A drone's rotor arm folds sideways by hand. This piece is the moving half of its hinge and carries the arm's tube.

- Datum: centre of the fixed fork's end face, a ring of radius 23 to 30; x outward, z up.
- Hinge pin: vertical, 8 mm, at x -43, y +33, in two flanged bushes 10 mm outside with flanges 0.95 thick.
- Fork: cheeks 52 mm apart from x -71 to -24, floor at y +19.8; from there a slot 28 mm high, open toward +y and into the fork's 46 mm bore, leads to the end face.
- Locking sleeve: 60.75 mm bore, pulls inward on a shoulder at x +38.
- Arm tube: 50 x 46, starts at x +38; vertical 4 mm pins at x +92 set its angle.
- A bundle of cables and hose, 39 mm across, passes through.
- Fold: 128 degrees, ending on the fork's floor.
- Load: 465 N upward, 577 mm out.
- 4,000 a year, outdoors.

Three shapes meet here: a round barrel for the clamp, a spigot for the tube and an eye beside them for the pin. I extrude 6061-T6 with a ring and a side arm in its section, saw it, turn the round parts and mill the eye from both sides.

The barrel is 60.6 mm across and 38 mm long, so the sleeve slides over it and pulls on its end. The spigot, 45.84 mm across and 74 mm long, leaves 0.08 mm all round for glue. Its 40 mm bore passes the bundle. The bundle bends and slides over the bore's mouths at every fold, and sharp ones would chafe it, so they are rounded, by 2 mm at the barrel's face and 1 mm at the spigot's tip. The larger round ends at radius 22, inside the fork's ring, which starts at 23. The web's inner edges, and the eye's beside them, are rounded by 1 mm. The web's inner face is milled along the bore's axis, so that no cutter's round stands between it and the mouth. At the shoulder 465 N x 539 mm on 3,970 mm3 gives 63 MPa.

The eye is 50 mm high, so both bush flanges fit between the cheeks with 0.1 mm to spare. An extruded height can be 0.5 mm out, five times that gap, so the side arm is extruded 52 mm high and both faces of the eye are milled to 50 mm, plus 0, minus 0.1. The web that joins it to the barrel is 27.4 mm high, to pass the 28 mm slot. A flat heel on the eye meets the fork's floor at 128 degrees and ends the fold.

The part in OpenSCAD (millimetres):

```openscad
// Hinge lug. Here x counts from the drone's centre, so the brief's datum lies at x = 548; y and z are the brief's.

$fn = 96;
eps = 0.01;

// the hinge pin's place, and the fold in degrees
HINGE_X = 505;
HINGE_Y = 33;
FOLD = 128;
BUTT_X = 548;
FORK_FLOOR = 19.8;
LUG_R = 12.7;
LUG_H = 50;
WEB_H = 27.4;
WEB_Y = 20.3;
BARREL_R = 30.3;
BARREL_END = 586;
LUG_END = 660;
LUG_BORE_R = 20;
TUBE_D = 50;
TUBE_WALL = 2;
PIN_D = 4;
LUG_PIN = 640;
// where the cables and the hose bend and slide
MOUTH_ROUND = 2;
TIP_ROUND = 1;
EDGE_ROUND = 1;
LUG_START = HINGE_X - 15;

// (radius, place along the axis, rounding)
LUG_PROFILE = [
    [LUG_BORE_R, HINGE_X],
    [BARREL_R, HINGE_X],
    [BARREL_R, BARREL_END - 0.8],
    [BARREL_R - 0.8, BARREL_END],
    [TUBE_D / 2 - TUBE_WALL - 0.08, BARREL_END],
    [TUBE_D / 2 - TUBE_WALL - 0.08, LUG_END - 1],
    [TUBE_D / 2 - TUBE_WALL - 1.08, LUG_END],
    [LUG_BORE_R, LUG_END, TIP_ROUND]
];

function unit(v) = v / norm(v);
function polar(r, angle) = r * [cos(angle), sin(angle)];

// The arc that rounds the corner at here.
function rounded(before, here, after, r) =
    let (
        a = unit(before - here),
        b = unit(after - here),
        half = acos(a * b) / 2,
        centre = here + unit(a + b) * r / sin(half),
        first = here + a * r / tan(half) - centre,
        start = atan2(first.y, first.x),
        sweep = sign(cross(b, a)) * (180 - 2 * half),
        n = ceil($fn * abs(sweep) / 360)
    )
    [for (i = [0:n]) centre + polar(r, start + sweep * i / n)];

// The points through corners (u, v) or (u, v, radius).
function outline(corners) =
    let (n = len(corners), p = [for (c = corners) [c[0], c[1]]])
    [for (k = [0:n - 1])
        each len(corners[k]) < 3
            ? [p[k]]
            : rounded(p[(k + n - 1) % n], p[k], p[(k + 1) % n], corners[k][2])];

// The eye round the pin, with the heel that meets the fork's floor when the arm is folded.
reach = HINGE_Y - FORK_FLOOR;
heel = 270 - FOLD;
LUG_PLAN = [
    [BUTT_X, WEB_Y],
    [HINGE_X - LUG_R, WEB_Y, LUG_R - 0.2],
    [HINGE_X - LUG_R, HINGE_Y + 5.2, 10.8],
    [HINGE_X, HINGE_Y] + polar(reach / cos(30), heel - 30),
    [HINGE_X + 14, HINGE_Y + LUG_R + 1, 9],
    [HINGE_X + 14, HINGE_Y + 4.4]
];

module oblong(u0, u1, v0, v1, r) {
    offset(r = r) offset(delta = -r)
        translate([u0, v0]) square([u1 - u0, v1 - v0]);
}

// Revolves a profile of (radius, place along the axis) about x.
module turned() {
    rotate([0, 90, 0]) rotate_extrude() children();
}

// What is milled away round the web and in the barrel's mouth; web and eye keep round inner edges.
module web_room() {
    difference() {
        union() {
            translate([HINGE_X + 8, -40, -40])
                cube([BUTT_X - HINGE_X - 8, 100, 80]);
            translate([BUTT_X, 0, 0]) turned()
                difference() {
                    translate([0, -eps])
                        square([LUG_BORE_R + MOUTH_ROUND, MOUTH_ROUND + eps]);
                    translate([LUG_BORE_R + MOUTH_ROUND, MOUTH_ROUND])
                        circle(MOUTH_ROUND);
                }
        }
        translate([HINGE_X, 0, 0]) rotate([90, 0, 90])
            linear_extrude(BUTT_X + 5 - HINGE_X)
                oblong(WEB_Y, 70, -WEB_H / 2, WEB_H / 2, EDGE_ROUND);
        translate([0, 0, -41]) linear_extrude(82)
            oblong(HINGE_X, HINGE_X + 12, WEB_Y, 70, EDGE_ROUND);
    }
}

module lug() {
    difference() {
        intersection() {
            union() {
                turned() polygon(outline(LUG_PROFILE));
                // the eye's faces, milled to 50, plus 0, minus 0.1
                translate([LUG_START, 0, -LUG_H / 2])
                    cube([HINGE_X + 14 - LUG_START, 60, LUG_H]);
            }
            translate([0, 0, -40]) linear_extrude(80)
                polygon(outline(concat(
                    [[BUTT_X, -40]],
                    LUG_PLAN,
                    [[LUG_END + 1, HINGE_Y + 4.4], [LUG_END + 1, -40]]
                )));
        }
        web_room();
        translate([HINGE_X, HINGE_Y, 0])
            cylinder(d = 10, h = LUG_H + 2 * eps, center = true);
        translate([LUG_PIN, 0, 0])
            cylinder(d = PIN_D, h = TUBE_D, center = true);
    }
}

lug();
```
